- The visible arch of a bathroom faucet: it carries water from a swivel at its foot to an aerator.
- Datum: centre of the tube's lower end, axis vertical.
- Lower neighbour: a spigot with a Ø20.0 mm spur 8 mm long and a Ø22 mm flange under the tube's end.
- Upper neighbour: an outlet ring with a Ø20.0 mm spur 5.2 mm long and a Ø22 mm flange. The tube's end there is centred 151.1 mm forward and 127.4 mm up, facing down and 20° forward.
- Both joints are permanent and watertight, with 0.05 mm of gap all round.
- Room: no higher than 225 mm above the datum.
- Load: 100 N at the mouth, 155 mm forward, downward or sideways.
- Water to 70 °C and 10 bar; nickel look; 60,000 a year.

One bend can join the two ends, so this is a drawn brass tube, C260, mandrel bent and then plated. C260 is ductile enough for the bend.

The tube is 22 mm across, flush with both flanges, with a 1.2 mm wall. With a 5.2 mm straight left for the outlet ring's spur, the forward distance and the 20° lean fix the bend: 160° on a 77 mm radius, or 3.5 diameters. A straight rise of 106 mm sets the height, and the top comes 194 mm above the datum.

Each end is reamed to 20.1 mm, 0.3 mm deeper than its spur, so that the flange seats first and the braze gap is even. That leaves 0.95 mm of wall. Just above the lower spur, 100 N x 155 mm gives 49 MPa. Sideways, the same load twists the tube there with 15.5 N·m and bends it with up to 12 N·m, together 57 MPa. C260 softened by the braze yields at 75 MPa or more, so the foot holds both ways.

The model, in CadQuery:

```python
"""Spout tube."""

import math

import cadquery as cq

BODY_H = 104
RECESS_DEPTH = 2
TUBE_D, TUBE_WALL, HEIGHT, BEND_R, BEND, TAIL = 22, 1.2, 298, 77, 160, 6
SOCKET_D, SOCKET_SPARE = 20.1, 0.3  # both ends of the tube are reamed for the braze, a little deeper than the laps
COLLAR_H = 1
FLANGE_H = 1
LAP = 8
OUTLET_L = 6
OUTLET_FLANGE = 0.8
COLLAR_Z = BODY_H - RECESS_DEPTH
FLANGE_Z = COLLAR_Z + COLLAR_H
TUBE_Z = FLANGE_Z + FLANGE_H
TUBE_RISE = HEIGHT - TUBE_D / 2 - BEND_R - TUBE_Z
OUTLET = (
    cq.Location((0, -BEND_R, TUBE_RISE))
    * cq.Location((0, 0, 0), (1, 0, 0), BEND)
    * cq.Location((0, BEND_R, TAIL))
)


def arch_point(angle):
    a = math.radians(angle)
    return (BEND_R * (math.cos(a) - 1), TUBE_RISE + BEND_R * math.sin(a))


path = (
    cq.Workplane("YZ")
    .lineTo(0, TUBE_RISE)
    .threePointArc(arch_point(BEND / 2), arch_point(BEND))
    .polarLine(TAIL - OUTLET_FLANGE, BEND + 90)
)

tube = (
    cq.Workplane("XY")
    .circle(TUBE_D / 2)
    .circle(TUBE_D / 2 - TUBE_WALL)
    .sweep(path)
)
socket = cq.Workplane("XY").circle(SOCKET_D / 2).extrude(LAP + SOCKET_SPARE)
outlet_socket = (
    cq.Workplane(cq.Plane(OUTLET))
    .circle(SOCKET_D / 2)
    .extrude(-(OUTLET_L + SOCKET_SPARE))
)

result = tube.cut(socket).cut(outlet_socket)
```
